Inside the table of a rodless cylinder, a steel dust band comes down from its hump over the yoke. This part guides it back onto the barrel, where magnets take it.

Datum: the roof of the table's tunnel, with y from the yoke's centre.
- Tunnel: 22 mm wide, ending at y 68 with 3.5 mm corners
- Holes in the roof: 3 mm in diameter, 2.8 mm deep, at y 46 and 60
- Band: 17 x 0.2 mm. Its top is 2.4 mm below the roof at y 37.5, and 8 mm below it from y 66 on, flush with the barrel's ridge.
- The ridge rises 0.3 mm under pressure.
- A plastic guide on the yoke, 21.6 mm wide, ends at y 37.5, its underside 6.8 mm down. Keep it from sliding outward.

The band slides through at 0.5 m/s with a light spring force. The part must stay put while the table is off. 6,000 a year.

Only a light, steady rub has to be borne, so this is a small acetal moulding.

It fills the tunnel from y 37.7 to 67.8 with 0.2 mm a side. Its inner end stands 0.2 mm from the yoke's guide and so holds it in place.

The shoe at the outer end reaches 7.5 mm down. That leaves 0.5 mm over the ridge, more than its 0.3 mm rise, and brings the band close enough for the magnets. A curve leads the band under it.

Inward of the shoe the part is hollow, 17.8 mm wide at its mouth, so two cheeks guide the band's edges with about 0.4 mm a side. The top wall is 2 mm, just clear of the band where it is highest. The cheeks stop 1 mm higher than the shoe.

Two fluted pegs, 3.1 mm over their ribs, are crushed into the 3 mm holes and hold the part while the table is off.

The model, in CadQuery:

```python
"""Band presser. Its shoe brings the dust band back within reach of the magnets; its cheeks keep the plastic guide on the yoke.
Ribbed pegs hold it while the table is off; after that the barrel shuts it in. z = 0 is the tunnel's roof."""

import math

import cadquery as cq

DRAFT = 0.6                           # on mouldings
EDGE = 0.4                            # broken edges and lead-ins
PLAY = 0.2                            # a side, between a moulding and its seat
BARREL_H = 41
BAND_W, BAND_PLAY = 17, 0.3
BAND_SPAN = 66
TUNNEL_W = 22
TUNNEL_END = 68
TUNNEL_Z = 49
POCKET_R = 3.5
RIDGE_GAP = 0.5                                                                          # the ridge rises 0.3 under full pressure
PEG_D = 3
PEG_L = 2.4
PEG_PLAY = 0.15
PEG_FLUTE = 0.2
PEG_PRESS = 0.1
PRESSER_WALL, PRESSER_PEG_YS, SHOE_L, CHEEK_Z = 2, (46, 60), 3.8, 42.5
PAD_END = 37.5


def presser_hollow(end, depth):
    """The room in which the band rises between the presser's cheeks."""
    outline = cq.Sketch().rect(BAND_W + 3 * BAND_PLAY, TUNNEL_END).vertices().fillet(0.8)
    return (
        cq.Workplane("XY", origin=(0, end - TUNNEL_END / 2, depth - PRESSER_WALL))
        .placeSketch(outline)
        .extrude(-depth, taper=DRAFT)
        .faces(">Z").edges().fillet(0.6)
    )


def peg(ribbed=False):
    """A locating peg that slips in, or a fluted one whose ribs are crushed in the hole."""
    radius = (PEG_D + PEG_PRESS if ribbed else PEG_D - PEG_PLAY) / 2
    stud = cq.Workplane("XY").circle(radius).extrude(PEG_L).faces(">Z").edges().chamfer(EDGE)
    if ribbed:
        flutes = (
            cq.Workplane("XY")
            .polarArray(radius + PEG_FLUTE, 0, 360, 6)
            .circle(2 * PEG_FLUTE)
            .extrude(PEG_L)
        )
        stud = stud.cut(flutes)
    return stud


start, end = PAD_END + PLAY, TUNNEL_END - PLAY
sole, cheek, shoe = BARREL_H + RIDGE_GAP - TUNNEL_Z, CHEEK_Z - TUNNEL_Z, TUNNEL_END - PLAY - SHOE_L

plan = cq.Sketch().rect(TUNNEL_W - 2 * PLAY, end - start).vertices(">Y").fillet(POCKET_R)
presser = (
    cq.Workplane("XY", origin=(0, (start + end) / 2, 0))
    .placeSketch(plan)
    .extrude(sole, taper=DRAFT)
)

# the shoe's lead-in leaves the sole tangentially and rises to the cheeks
run, rise = BAND_SPAN - (shoe - 0.6), cheek - sole
lead_r = (run**2 + rise**2) / (2 * rise)
half = math.atan2(rise, run)
relief = (
    cq.Workplane("YZ")
    .moveTo(BAND_SPAN, sole)
    .threePointArc(
        (BAND_SPAN - lead_r * math.sin(half), sole + lead_r * (1 - math.cos(half))),
        (shoe - 0.6, cheek),
    )
    .lineTo(start - 1, cheek)
    .lineTo(start - 1, sole - 1)
    .lineTo(BAND_SPAN, sole - 1)
    .close()
    .extrude(TUNNEL_W, both=True)
)
presser = presser.cut(relief).cut(presser_hollow(shoe + 1, sole))

for y in PRESSER_PEG_YS:
    presser = presser.union(peg(ribbed=True).translate((0, y, 0)))

result = presser
```
